Design the cap that closes the rear of a pressure tube, takes nine connectors and anchors the tether. It sees 2 MPa outside in sea water and, on its axis, a 1,275 N outward pull from an M6 rod. 600 a year.

Zero is the tube's end face.
- Tube: 100 mm outside, bore 95.4 mm to 7 mm deep and 94 mm from 8.8 mm. Four M3 radial screws 4.5 mm inside, at 45° to the vertical.
- Connectors on a 29 mm radius. Angles run clockwise from the right, seen from behind: M8 × 1 at 15, 45, 75, 105, 135, 165 and 270°; M10 × 1 at 210 and 330°.
- Electronics tray: two ears at the axis's height, 41.3 mm either side, 19 mm inside, for M3 screws.
- Vehicle shell: a flat support 50 mm below the axis, with M4 screws 9.5 mm either side, 4 mm outside the tube's end.

Nine holes in a pressed plate decide its thickness. An 8 mm plate carried on a 96 mm circle has about 57 MPa across the connectors' circle. Neighbouring M8 holes are 15 mm apart and leave 7 mm between them, so the metal there sees 57·15/7 ≈ 122 MPa, about half of what 6061-T6 yields at.

The spigot reaches 19 mm in, to the tray's ears. It has two O-ring grooves with a 91 mm root; in the 94 mm bore they squeeze a 2 mm cord by a quarter. Both lie inboard of the radial screws. Inside, the spigot is milled thin except for lugs at the screws and the ears.

The rod gets a boss 8 mm high on the outside. Its thread is tapped 10 mm deep and ends blind, so it can't leak. A flat at 50 mm lets the round cap stand on its support. It is turned in one piece, so pilot and seal lands run true.

The model, in CadQuery:

```python
"""Rear cap. Seen from behind, x runs right and y down; z runs inward from the plate's outer face, so the tube's end face, the brief's zero, is at z = 8."""

import math
import cadquery as cq

SIDES = (1, -1)  # starboard, port: right and left, seen from behind
PITCHES = {2: 0.4, 2.5: 0.45, 3: 0.5, 4: 0.7, 6: 1}
sin = lambda degrees: math.sin(math.radians(degrees))
cos = lambda degrees: math.cos(math.radians(degrees))
HULL_D = 100
HULL_BORE = 94
CAP_D, CAP_T, CAP_SPIGOT, CAP_BORE = 104, 8, 19, 74
CAP_POCKET, CAP_LUG = 87.5, 10  # the spigot is milled thin between the lugs of its screws and of the tray
CAP_GROOVES, CAP_GROOVE_W, CAP_ROOT = (17.5, 22), 2.65, 91
CAP_SCREW_Z, CAP_SCREW_ANGLES = 12.5, (45, 135, 225, 315)
MOUTH_D = 95.4
MOUTH_L = 7
HULL_FOOT_X = 9.5
PORT_R = 29
REAR_PORTS = [105, 75, 135, 45, 165, 15, 210, 330, 270]  # the motors and the packs, port first, and the tether
PORT_D, PACK_PORT_D, PACK_PORTS = 8, 10, REAR_PORTS[6:8]
ROD_BOSS = 8
EAR_X = 41.3


def turn(points):
    return cq.Workplane("XZ").polyline(points).close().revolve(360, (0, 0), (0, 1))


def hole(at, along, d, depth, tap, pitch=0):
    """The drill for a hole from its mouth, threaded tap deep."""
    radius, core = d / 2, (d - (pitch or PITCHES[d])) / 2
    drill = turn([(0, -0.6), (radius, -0.6), (radius, tap), (core, tap), (core, depth), (0, depth + 0.6 * core)])
    return drill.val().moved(cq.Location(cq.Plane(origin=at, normal=along)))


def polar(radius, angle, z=0):
    return cq.Vector(radius * cos(angle), radius * sin(angle), z)


UP, DOWN = cq.Vector(0, 0, 1), cq.Vector(0, 0, -1)
CAP_SIDE_HOLES = [*[hole(polar(MOUTH_D / 2, a, CAP_SCREW_Z), polar(-1, a), 3, 8.2, tap=6.7) for a in CAP_SCREW_ANGLES],
                  *[hole((s * HULL_FOOT_X, HULL_D / 2, CAP_T / 2), (0, -1, 0), 4, 11, tap=8) for s in SIDES]]
REAR_PORT_HOLES = [hole(polar(PORT_R, a), UP, PACK_PORT_D if a in PACK_PORTS else PORT_D, CAP_T + 3, tap=CAP_T + 2, pitch=1) for a in REAR_PORTS]
ROD_HOLE = hole((0, 0, -ROD_BOSS), UP, 6, 12, tap=10)
TRAY_EAR_HOLES = [hole((s * EAR_X, 0, CAP_T + CAP_SPIGOT), DOWN, 3, 8.5, tap=6) for s in SIDES]


def grooved(radius, root, starts, width):
    return [p for z in starts for p in ((radius, z), (root, z), (root, z + width), (radius, z + width))]


def cap_profile(centre):
    """An end cap from its outer face at z = 0; centre closes the outline on the axis or at a bore."""
    pilot, land, step, end = MOUTH_D / 2 - 0.05, HULL_BORE / 2 - 0.04, CAP_T + MOUTH_L, CAP_T + CAP_SPIGOT
    return [(CAP_D / 2 - 1, 0), (CAP_D / 2, 1), (CAP_D / 2, CAP_T), (pilot, CAP_T), (pilot, step - 0.3), (land, step + 0.4), *grooved(land, CAP_ROOT / 2, CAP_GROOVES, CAP_GROOVE_W),
            (land, end - 1), (land - 0.5, end), (CAP_BORE / 2 + 0.5, end), (CAP_BORE / 2, end - 0.5), (CAP_BORE / 2, CAP_T), *centre]


REAR_CAP_PROFILE = cap_profile([(0, CAP_T), (0, -ROD_BOSS), (7.5, -ROD_BOSS), (8, 0.5 - ROD_BOSS), (8, 0)])


def cap_pocket(tray_y):
    """The lugs stand in to the turned bore; the tray's lie at tray_y."""
    lug_r = (CAP_BORE + CAP_LUG) / 2
    centres = [*[(lug_r * cos(a), lug_r * sin(a)) for a in CAP_SCREW_ANGLES], *[(s * lug_r, tray_y) for s in SIDES]]
    floor = cq.Workplane("XY", origin=(0, 0, CAP_T + 0.5))
    lugs = floor.pushPoints(centres).circle(CAP_LUG / 2 + 0.5).extrude(CAP_SPIGOT - 0.5)
    return (
        floor.circle(CAP_POCKET / 2).extrude(CAP_SPIGOT - 0.5)
        .cut(lugs)
        .edges("|Z")
        .filter(lambda e: math.hypot(e.Center().x, e.Center().y) > CAP_POCKET / 2 - 0.1)
        .fillet(3.5)
    )


holes = [*REAR_PORT_HOLES, ROD_HOLE, *TRAY_EAR_HOLES]
tray_y = 0

cap = turn(REAR_CAP_PROFILE).cut(cap_pocket(tray_y))

# the flat that it stands on
cap = cap.cut(cq.Workplane("XZ", origin=(0, HULL_D / 2, 0)).rect(CAP_D, CAP_D).extrude(-CAP_D / 2))

for drill in [*CAP_SIDE_HOLES, *holes]:
    cap = cap.cut(drill)

result = cap
```
